This door closes the battery bay in the bottom of a floating toy. Datum: centre of the recess roof, 4.2 mm above the keel.
- Recess: 70.8 x 111.8 mm, corners of 4 mm.
- Above it, an opening of 66.1 x 95.1 mm, 4.3 mm high, takes the seal: a silicone band 2 mm thick and 3 mm high, to be squeezed sideways by about a fifth.
- The pack, 87 x 51 x 15 mm and 130 g, rests on the door; it lies 2.5 mm aft of centre.
- Two M2.5 screws, 51.5 mm either side of centre across the hull; their heads, 2.1 mm high, must not stand below the keel.
- Water 40 mm deep presses on it with 0.4 kPa.
- Opened with a screwdriver for every charge; 50,000 a year.

Only two screws hold this door, 103 mm apart. A seal squeezed upward would bow it between them; squeezed sideways, the band only needs a skirt to sit round. Taking 1.55 mm on each side from the opening for the band puts the skirt's outside at 63 x 92 mm. With a 1.5 mm wall it leaves 60 x 89 mm inside, which clears the pack. It is 4 mm high, enough to carry the whole band.

The plate is 70 x 111 x 2 mm. At that thickness its outer face lies 2.2 mm above the keel, and the screw heads just stay inside. Water pushes with about 2.5 N over the opening, which 2 mm of plastic bears easily.

It is injection moulded in ABS. Skirt and screw holes all point one way, so the tool needs no slides. The skirt tapers slightly to release.

The part in CadQuery (millimetres):

```python
"""Battery door. X runs forward and Z up into the hull; the origin is the centre of the outer face, 2 mm below the brief's datum."""

import cadquery as cq

BAY_X = -8
BAY_L = 60
BAY_W = 89
DOOR_L = 70
DOOR_W = 111
DOOR_T = 2
SKIRT_T = 1.5
SKIRT_H = 4
DOOR_SCREWS = [(BAY_X, y) for y in (-51.5, 51.5)]  # M2.5, held in the door by clips, which also draw the door out
DOOR_SCREW = dict(d=2.5, head=5, high=2.1, groove=1.9, clear=2.7, boss=7.4)


def bay_outline(inset=0, z=0):
    """The bay's rounded outline at height z, moved in by inset."""
    return (
        cq.Sketch()
        .rect(BAY_L - 2 * inset, BAY_W - 2 * inset)
        .vertices()
        .fillet(2 - inset)
        .reset()
        .moved(cq.Location(cq.Vector(0, 0, z)))
    )


def stack(*levels):
    """A drafted prism: the outline lofted through levels (z, inset)."""
    return cq.Workplane("XY").placeSketch(*[bay_outline(inset, z) for z, inset in levels]).loft(ruled=True)


door = (
    cq.Workplane("XY")
    .box(DOOR_L, DOOR_W, DOOR_T, centered=(True, True, False))
    .edges("|Z")
    .fillet(4)
    .faces(">Z")
    .workplane(origin=(0, 0, DOOR_T))
    .pushPoints([(x - BAY_X, y) for x, y in DOOR_SCREWS])
    .hole(DOOR_SCREW["clear"])
)
door = door.union(stack((DOOR_T, -SKIRT_T - 0.02), (DOOR_T + SKIRT_H, 0.03 - SKIRT_T)))  # the skirt that carries the gasket
door = door.cut(stack((DOOR_T, 0), (DOOR_T + SKIRT_H, -0.1)))

result = door
```
